Close the rear end of the battery tub and leave a way for the pack to slide out. Measure from the tub's centreline and inner floor. The tub is a welded aluminium channel, 275 mm wide inside and 222.5 mm deep, with 2.5 mm inner bend radii; at the top its sides turn outward into flanges, round a 5 mm radius, and a flat deck lies on these in liquid gasket. The pack is 230 wide and 120 high, and its underside runs 49.5 above the floor. A door plate, 270 × 160, is centred 111.5 up and closes on a foam frame. Its M4 screws go into six bought press-in standoffs, 7.1 mm across, at 0 and ±127 sideways by ±72 from the door's centre. A sensor lead from the bumper passes on the centreline, 21.5 up, in a grommet for a 7 mm hole in 2 mm sheet. The wall also ties the tub's sides together. Spray and jets reach it. 100 a year.

The wall has to join a welded aluminium tub, so it is the same alloy, 5052-H32. It is a flat 2 mm blank, laser cut, which also suits the grommet.

- **Outline:** 274.6 × 222.5 mm. That leaves 0.2 mm a side to drop it in before welding. The lower corners have a 3.5 mm radius, to clear the tub's 2.5 mm bends; the upper ones splay outward by 2.8 mm each, to 280.2 mm across the top.
- **Opening:** 238 × 128 mm, centred on the door. The pack passes with 4 mm at each side, 2 below and 6 above. The door plate overlaps it by 16 mm all round, which is the land for the foam.
- **Standoff holes:** six of 7.1 mm on the door's pattern. They sit in the middle of that land, with about 4.4 mm of metal left to the opening.
- **Lead hole:** 7 mm, 21.5 mm above the floor.

No bends are needed: three edges are welded to the tub, and the deck covers the fourth in its liquid gasket.

The top corners splay because the tub's sides curve away into their flanges. Beside a straight-sided blank the gap would grow from 0.2 to 5.2 mm over the last 5 mm of height, and jets would get in under the deck. The splay starts on a 5.2 mm radius, runs out at 45° and keeps the gap under 0.6 mm, which the side welds close. Beside each tip a groove remains in the top face, 2.4 mm wide and 0.6 mm deep at most. The welds run up into it and are filed flush with the flanges before the deck goes on.

The model, in build123d:

```python
"""Rear wall. Heights count from the ground under the robot: the tub's inner floor is at z = 142.5. x = 0 is the tub's centreline, and y runs outward from the wall's inner face."""

import math
from build123d import *

TUB_T = 2.5
TUB_X = 140
TUB_Z = 140
TUB_TOP = 365
WALL_T = 2
BUMPER_Z = 164
BUSH_D = 7
DOOR_Z = 254
DOOR_W = 270
DOOR_H = 160
DOOR_LAP = 16
STANDOFF_D = 7.1
PITCH = {2: 0.4, 3: 0.5, 4: 0.7, 5: 0.8, 6: 1, 8: 1.25, 10: 1.5, 12: 1.75}
X, Y, Z = Vector(1, 0, 0), Vector(0, 1, 0), Vector(0, 0, 1)
SIDES = (-1, 1)
CUT = Mode.SUBTRACT


def tan(angle):
    return math.tan(math.radians(angle))


def at(point, axis=Z, x=None):
    """A place with its z along the axis."""
    return Plane(point, x_dir=x or (Y if abs(Vector(axis).X) > 0.9 else X), z_dir=axis).location


def mirrored(half):
    return half + [(-x, *rest) for x, *rest in half[::-1] if x]


def outline(points, inset=0):
    """A polygon from (x, y) or (x, y, corner radius)."""
    face = Face(Wire.make_polygon([p[:2] for p in points]))
    for x, y, *radius in points:
        if radius and radius[0]:
            face = face.fillet_2d(radius[0], [face.vertices().sort_by_distance((x, y, 0))[0]])
    if inset:
        face = Face(face.outer_wire().offset_2d(-inset, Kind.INTERSECTION))
    return face if face.normal_at().Z > 0 else -face


def drill(places, d, depth, tap=False, sink=0):
    """Holes down from each place. tap: a blind thread, drilled deeper and to a point; sink: the countersink's diameter."""
    r = d / 2
    side = [(sink / 2, 0.2), (sink / 2, 0), (r, r - sink / 2)] if sink else [(r, 0.2)]
    side.append((r, -depth))
    if tap:
        core, deep = r - PITCH[d] / 2, depth + 2.5 * PITCH[d]
        side += [(core, -depth), (core, -deep), (0, -deep - core / tan(59))]
    else:
        side.append((0, -depth))
    bit = Solid.revolve(Plane.XZ * outline([(0, 0.2), *side]), 360, Axis.Z)
    with Locations(*places):
        add(bit, mode=CUT)


DOOR_BOLTS = [(k * (DOOR_W - DOOR_LAP) / 2, s * (DOOR_H - DOOR_LAP) / 2) for k in (-1, 0, 1) for s in SIDES]


def make_front_wall():
    x, low = TUB_X - TUB_T - 0.2, TUB_Z + TUB_T
    splay = 2.8  # the top corners follow the tub's sides out into its flanges; weld fills what is left
    with BuildPart() as wall:
        extrude(Plane.XZ * outline(mirrored([(x + splay, TUB_TOP), (x, TUB_TOP - splay, 2 * TUB_T + 0.2), (x, low, TUB_T + 1)])), WALL_T, dir=Y)
        drill([at((0, 0, BUMPER_Z), -Y)], BUSH_D, 3)
    return wall.part


with BuildPart() as wall:
    add(make_front_wall())
    with BuildSketch(at((0, 0, DOOR_Z), Y)):
        RectangleRounded(DOOR_W - 2 * DOOR_LAP, DOOR_H - 2 * DOOR_LAP, 3)
    extrude(amount=WALL_T, mode=CUT)
    drill([at((x, 0, DOOR_Z + z), -Y) for x, z in DOOR_BOLTS], STANDOFF_D, 3)

result = wall.part
```
